We need the corner posts for a small steel cabinet that carries a robot arm on its roof. Each stands welded on a 3 mm steel deck and reaches the roof's underside 303 mm above it. The cabinet measures 620 × 400 mm outside. Door edges come to 33 mm from the outer faces, and a latch tongue passes 30.6 mm behind them. Horizontal rails butt against the posts and are welded on.

An M8 screw comes down through the roof, 15 mm in from both outer faces, into a threaded block that we weld inside the post's top. The block will be cut to suit your post.

Worst load per post, with the arm braking at full stretch: 550 N along it and 170 N sideways at the top. Indoor workshop, coated after welding. 600 a year.

The latch tongue leaves 30.6 mm, so I take 30 mm square tube. Its axis then lies 15 mm from both outer faces, exactly under the roof screw, and its flat sides suit butted rails.

Taken as a free cantilever, 170 N at 303 mm gives 51.5 N m at the foot. With a 3 mm wall and its rounded corners the tube has a section modulus of about 2,480 mm³, so that is 21 MPa. The 550 N on 311 mm² adds under 2 MPa. S235 yields at 235 MPa, so strength leaves plenty over. The 3 mm wall matches the deck, which makes the foot weld easy.

The post is a plain length, sawn square at 303 mm, with no holes. The open end takes the threaded block, and the roof screw needs nothing else from the tube. An angle section would be lighter but gives the block nothing to sit in.

The part in build123d (millimetres):

```python
"""Post."""

from math import cos, radians, sin, tan
from typing import NamedTuple
from build123d import *

DECK_Z = 185
ROOF_Z = 500
ROOF_T = 12
TUBE = 30
HEAVY_WALL = 3
POST_H = ROOF_Z - ROOF_T - DECK_Z
CUT = Mode.SUBTRACT


def outline(points, plane=Plane.XY, chamfered=False):
    """A face through corner points. A third number rounds that corner; in a turned section it chamfers it, and a negative one rounds it."""
    ends, flat = [], [Vector(*p[:2]) for p in points]
    for k, p in enumerate(flat):
        size = points[k][2] if len(points[k]) > 2 else 0
        a, b = (flat[k - 1] - p).normalized(), (flat[(k + 1) % len(flat)] - p).normalized()
        half = radians(a.get_angle(b)) / 2
        if not size:
            ends.append((p,))
        elif chamfered and size > 0:
            ends.append((p + a * size, p + b * size))
        else:
            back = abs(size) / tan(half)
            ends.append((p + a * back, p + (a + b).normalized() * abs(size) * (1 / sin(half) - 1), p + b * back))
    edges = []
    for corner, following in zip(ends, ends[1:] + ends[:1]):
        if len(corner) > 1:
            edges.append(Edge.make_three_point_arc(*corner) if len(corner) == 3 else Edge.make_line(*corner))
        if (corner[-1] - following[0]).length > 1e-6:
            edges.append(Edge.make_line(corner[-1], following[0]))
    face = Face(Wire(edges))
    return plane * (face if face.normal_at().Z > 0 else -face)


def half_section(points):
    """(radius, z) corners of a turned piece."""
    return outline(points, Plane.XZ, chamfered=True)


def polar(r, angle, z=0):
    return Vector(r * cos(radians(angle)), r * sin(radians(angle)), z)


def drill(holes):
    """Cuts the holes; threads stand at their major diameter."""
    tools = []
    for h in holes:
        r = (h.thread or h.d) / 2
        points = [(0, 1), (r, 1)]
        if h.sink:
            points = [(0, 1), (h.sink / 2 + 1, 1), (r, r - h.sink / 2)]
        if h.bore:
            points = [(0, 1), (h.bore[0] / 2, 1), (h.bore[0] / 2, -h.bore[1]), (r, -h.bore[1])]
        if h.thread and h.blind:
            points += [(r, -h.thread_depth), (h.d / 2, -h.thread_depth)]
        points += [(h.d / 2, -h.depth), (0, -h.depth - 0.3 * h.d)] if h.blind else [(r, -h.depth - 0.8), (0, -h.depth - 0.8)]
        tools.append(Plane(h.at, z_dir=-h.along) * Solid.revolve(half_section(points), 360, Axis.Z))
    add(tools, mode=CUT)


class Tube(NamedTuple):
    """A length of rectangular tube along x from 0, with its mitres and holes."""

    length: float
    wall: float = HEAVY_WALL
    w: float = TUBE
    mitres: tuple = (0, 0)
    holes: tuple = ()


def post_tube():
    return Tube(POST_H)


tube = post_tube()

with BuildPart() as piece:
    with BuildSketch(Plane.YZ.offset(-TUBE)):
        RectangleRounded(tube.w, TUBE, tube.wall + 1)
        RectangleRounded(tube.w - 2 * tube.wall, TUBE - 2 * tube.wall, 1, mode=CUT)
    extrude(amount=tube.length + 2 * TUBE)
    for x, mitre, keep in zip((0, tube.length), tube.mitres, (Keep.TOP, Keep.BOTTOM)):
        split(bisect_by=Plane((x, 0, 0), z_dir=polar(1, -mitre)), keep=keep)
    if tube.holes:
        drill(tube.holes)

result = piece.part
```
